At the far end of a belt-driven axis, this part holds the return pulley and lets the fitter tension the belt. Two are needed. Sizes in mm, from the beam's end face, its centreline and its underside.

- Beam: 28 wide, 24 high, with M4 threads in its end at ±10 across, 4 up. On one axis the same two screws also clamp a bracket, 42 wide, to this part's outer face. That bracket holds the beam's end, with up to 100 N up or down.
- Pulley: 13 wide, flanges 18 across, axis 10.5 out and 16.5 up. It must move 1.5 either way along the beam.
- Its 4 mm pin lies in two round bushes, 7 across and 14 long, one against each side of the pulley.
- Belt pull: 100 N toward the beam. The axle must be set square from side to side.
- A rubber buffer, 6 across, is stuck on facing the carriage, 30 up.
- The belt is laid in by hand.

The pull has to be carried and adjusted at both ends of the pin, so each bush slides in its own slot, 7.05 mm high with 3 mm of travel. An M3 jack screw behind each bush takes 50 N. Turning one more than the other squares the axle. The jack screws sit 17 mm off centre, just outside the 28 mm beam, so a key reaches them alongside it.

The body is 42 mm wide, which covers both bushes: 6.5 + 14 = 20.5 mm to each side. It is 33 mm high so that the buffer has a face above the beam.

The pocket is 14 mm wide and open toward the beam and underneath, so the belt is laid in sight. Its roof clears the flanges by 0.7 mm. Between the pocket and the M4 holes only 0.85 mm of metal remains, which the screws merely pass by.

It is milled from 6061 from four sides, with the long holes drilled in a jig, then painted black with the slots and the M3 threads masked. The slots clear the bushes by only 0.05 mm, and a coat of 0.03 mm on each face would take up 0.06 mm and jam them. The M4 screws clamp the block to the beam and, on one axis, the bracket in the same stack.

The part in build123d (millimetres):

```python
"""Idler block."""

import math
from build123d import *

UP = (0, 0, 1)
LEFT = (-1, 0, 0)
BELOW = (Align.CENTER, Align.CENTER, Align.MAX)
SIDES = (-1, 1)
BEAM_L = 480
PORTS = [(s * 10, 4) for s in SIDES]
PORT_HOLE = 4.3
BELT_PITCH = 3
BELT_TEETH = 357
PULLEY_TEETH = 16
CENTRES = (BELT_TEETH - PULLEY_TEETH) * BELT_PITCH / 2
PULLEY_U, PULLEY_W = -21, 16.5
IDLER_U = PULLEY_U + CENTRES - BEAM_L
BLOCK_W = 42
BLOCK_H = 33
IDLER_BLOCK_L = 26
SEAM_IN, SEAM_W, SEAM_DEPTH = 8.5, 1, 0.3  # across the top, in from the outer end
WAY_ROOF = 26.2
WAY_R = 3.5
IDLER_WAY, IDLER_WAY_END, IDLER_SPOT, IDLER_SPOT_D = 14, 23.5, (13, 2), 4
TENSION = 3
TENSION_SLOT = 7.05
JACK_V = 17


def about(size):
    return -size / 2, size / 2


def at(point, way=UP):
    """A place at point whose z looks along way."""
    return Plane(origin=point, z_dir=way).location


def block(x, y, z, mode=Mode.ADD):
    with Locations((x[0], y[0], z[0])):
        Box(x[1] - x[0], y[1] - y[0], z[1] - z[0], align=(Align.MIN,) * 3, mode=mode)


def drill(points, way, d, depth):
    """Holes from points on a face that looks along way."""
    with Locations(*[at(p, way) for p in points]):
        Cylinder(d / 2, depth, align=BELOW, mode=Mode.SUBTRACT)


def plate(x, y, corner):
    with BuildSketch() as outline:
        with Locations((sum(x) / 2, sum(y) / 2)):
            RectangleRounded(x[1] - x[0], y[1] - y[0], corner)
    return outline.sketch


def belt_way(end, width):
    """The outline of a block's pocket, which runs out of the face toward the beam."""
    return plate(sorted((end, -math.copysign(2 * WAY_R, end))), about(width), WAY_R)


def seam(u):
    block((u - SEAM_W / 2, u + SEAM_W / 2), about(BLOCK_W), (BLOCK_H - SEAM_DEPTH, BLOCK_H), Mode.SUBTRACT)


def tension_slot():
    with BuildSketch(Plane.XZ) as slot:
        with Locations((IDLER_U, PULLEY_W)):
            SlotCenterToCenter(TENSION, TENSION_SLOT)
    return slot.sketch


with BuildPart() as idler:
    block((0, IDLER_BLOCK_L), about(BLOCK_W), (0, BLOCK_H))
    extrude(belt_way(IDLER_WAY_END, IDLER_WAY), WAY_ROOF, mode=Mode.SUBTRACT)
    extrude(tension_slot(), BLOCK_W, both=True, mode=Mode.SUBTRACT)
    drill([(0, s * JACK_V, PULLEY_W) for s in SIDES], LEFT, 3, IDLER_U)
    drill([(0, v, w) for v, w in PORTS], LEFT, PORT_HOLE, IDLER_BLOCK_L)
    drill([(*IDLER_SPOT, BLOCK_H)], UP, IDLER_SPOT_D, SEAM_DEPTH)
    seam(IDLER_BLOCK_L - SEAM_IN)

result = idler.part
```
